Inside the pressure tube of an underwater crawler, this part carries the circuit boards and steadies the camera's mount. Datum: the tube's axis; y runs aft.

- Rear support: a metal tongue, y -17 to -3, with its underside on the axis and M4 threads at x ±8, y -10.
- Front support: the camera's bulkhead, a flat face at y -156, with M3 screws at x ±10, 17 below the axis.
- Above: a control board, 66 x 100, holes 56 x 86, centred at y -98; a fuse board with two holes 36 apart at y -30.
- Below: two modules, 56 x 32, holes 42 x 22, centred at y -70 and -123.
- Two 4.5 mm power wires cross from below to above at y -29.
- Everything must pass through an 88 mm bore.
- Load about 0.2 kg; dry; 40 a year.

Two supports at right angles suit one bent sheet: a flat deck that lies under the rear tongue, and a foot turned down at the front against the bulkhead. It is 3 mm 5052, cut by laser and bent once on a brake with a 3 mm inside radius, which this alloy takes without cracking.

The deck is 70 mm wide under the control board, well inside the 88 mm bore, and narrows to 48 toward the tongue. The foot is 36 wide and 25 deep, enough for two pressed-in M3 nuts.

Boards sit on both faces, which shortens the tray. Fourteen 4.2 mm holes take pressed standoffs, six for the boards above and eight for the modules below. None of the patterns shares a hole. A pressed M3 standoff of this size needs 6 mm from its centre to the sheet's edge, or the edge bulges and the standoff grips less. The control board's two front holes, at y -141, therefore put the deck's front edge on both sides of the foot at y -147, 3 mm behind the bend; an edge at -146 would leave them only 5.

The power wires cross through an 18 mm hole, large enough for a rubber grommet that keeps the cut edge off their insulation.

The part in CadQuery (millimetres):

```python
"""Tray."""

import cadquery as cq

CLEAR = {2: 2.4, 3: 3.4, 4: 4.5, 5: 5.5, 6: 6.6, 8: 9}
TRAY_T, TRAY_BEND_R, TRAY_FOOT, FOOT_W = 3, 3, 25, 36
TRAY_REAR_Y, TRAY_FRONT_Y = -3, -156
TRAY_BAYS = [(-35, 35, -147, -44, 3), (-24, 24, -60, TRAY_REAR_Y, 3)]  # the front edge lies 6 from the control board's standoffs
TRAY_WAY = (-29, 18)
TRAY_SCREWS, FRONT_FOOT_SCREWS = [(-8, -10), (8, -10)], [(-10, -17), (10, -17)]
STANDOFF_D = 4.2
BOARD_Y = -98
BOARD_HOLES = (56, 86)
FUSE_Y = -30
FUSE_HOLES = (36, 0)
COMPUTER_Y = -70
MODEM_Y = -123
MODULE_HOLES = (42, 22)
CLINCH = {3: (4.2, 6.3, 1.5), 6: (8.7, 11, 4)}  # shank, body, height


def corners(size, y=0):
    return sorted({(sx * size[0] / 2, y + sy * size[1] / 2) for sx in (-1, 1) for sy in (-1, 1)})


def panel(x0, x1, y0, y1, radius):
    return (
        cq.Workplane("XY")
        .center((x0 + x1) / 2, (y0 + y1) / 2)
        .rect(abs(x1 - x0), abs(y1 - y0))
        .extrude(-TRAY_T)
        .edges("|Z")
        .fillet(radius)
    )


def holes(places, diameter, depth, plane=cq.Plane.XY()):
    return cq.Workplane(plane).pushPoints(places).circle(diameter / 2).extrude(-depth)


UPPER_POSTS = corners(BOARD_HOLES, BOARD_Y) + corners(FUSE_HOLES, FUSE_Y)
LOWER_POSTS = corners(MODULE_HOLES, COMPUTER_Y) + corners(MODULE_HOLES, MODEM_Y)
FRONT = cq.Plane.XZ(origin=(0, TRAY_FRONT_Y, 0))

bay_y = TRAY_BAYS[0][3]
tray = (
    cq.Workplane("YZ")
    .polyline([
        (TRAY_FRONT_Y, -TRAY_FOOT),
        (TRAY_FRONT_Y + TRAY_T, -TRAY_FOOT),
        (TRAY_FRONT_Y + TRAY_T, -TRAY_T),
        (bay_y, -TRAY_T),
        (bay_y, 0),
        (TRAY_FRONT_Y, 0),
    ])
    .close()
    .extrude(FOOT_W / 2, both=True)
)
for corner, radius in (((TRAY_FRONT_Y, 0), TRAY_BEND_R + TRAY_T), ((TRAY_FRONT_Y + TRAY_T, -TRAY_T), TRAY_BEND_R)):
    tray = tray.edges("|X").edges(cq.selectors.NearestToPointSelector((0, *corner))).fillet(radius)
for bay in TRAY_BAYS:
    tray = tray.union(panel(*bay))
tray = (
    tray.cut(holes([(0, TRAY_WAY[0])], TRAY_WAY[1], TRAY_T))
    .cut(holes(UPPER_POSTS + LOWER_POSTS, STANDOFF_D, TRAY_T))
    .cut(holes(TRAY_SCREWS, CLEAR[4], TRAY_T))
    .cut(holes(FRONT_FOOT_SCREWS, CLINCH[3][0], TRAY_T, FRONT))
)

result = tray
```
